We need a nut that fixes an air regulator in a control panel up to 3 mm thick, tightened by hand. The regulator's neck is threaded M30 × 1.5 and stands 11.1 mm above the shoulder that the panel rests on. Above the neck, from 11.5 mm up, sits a knob 27.8 mm across its ribs. The nut must go on and off with the knob in place. It carries the regulator's weight and the push and pull of a hand on the knob, indoors at 5 to 50 °C. When there is no panel it simply stays on the neck, in plain view. 200,000 a year.

Hand loads on a large fine thread are small, so moulded ABS is enough, and it can be coloured in the mass since the nut is always seen.

The knob settles whether an M30 nut can be fitted last: the thread's crests leave a 28.4 mm hole, so the nut passes the 27.8 mm ribs with 0.3 mm all round. Over a 3 mm panel 8.1 mm of thread remains. I make the nut 7 mm high, which engages more than four turns and stays below the knob.

Eight flats, about 34.4 mm across, give fingers a hold at every 45°, with corners rounded to 3 mm. At the flats the wall outside the thread is still about 2.2 mm. A thin flange, 37.3 mm across, spreads the load on the panel. The sides taper by 1° so that the nut leaves its mould.

The part in OpenSCAD (millimetres):

```openscad
// Panel nut.

$fn = 96;

PANEL = [30, 1.5];  // M30 x 1.5
PANEL_AF = 34.4;
PANEL_H = 7;
PANEL_FLANGE = 37;
PANEL_FLANGE_H = 1.5;

CORNER_R = 3;
TAPER = 1;  // degrees per side
CHAMFER = 0.4;
eps = 0.01;

// Revolves an outline of [diameter, height] about the z axis.
module spin(corners) {
    rotate_extrude()
        polygon([for (c = corners) [c[0] / 2, c[1]]]);
}

// One rounded corner of the nut, tapered and chamfered at the top.
module corner() {
    chamfer_z = PANEL_H - CHAMFER * cos(TAPER);
    spin([
        [0, 0],
        [2 * CORNER_R, 0],
        [2 * (CORNER_R - chamfer_z * tan(TAPER)), chamfer_z],
        [2 * (CORNER_R - PANEL_H * tan(TAPER) - CHAMFER), PANEL_H],
        [0, PANEL_H]
    ]);
}

module octagon_body() {
    corner_at = (PANEL_AF / 2 + 0.1 - CORNER_R) / cos(22.5);
    hull()
        for (i = [0:7])
            rotate([0, 0, 22.5 + 45 * i])
                translate([corner_at, 0, 0])
                    corner();
}

difference() {
    union() {
        octagon_body();
        spin([
            [0, 0],
            [PANEL_FLANGE + 0.3, 0],
            [PANEL_FLANGE + 0.2, PANEL_FLANGE_H - 0.4],
            [PANEL_AF - 1, PANEL_FLANGE_H + 0.3],
            [0, PANEL_FLANGE_H + 0.3]
        ]);
    }
    translate([0, 0, -eps])
        cylinder(d = PANEL[0], h = PANEL_H + 2 * eps);
}
```
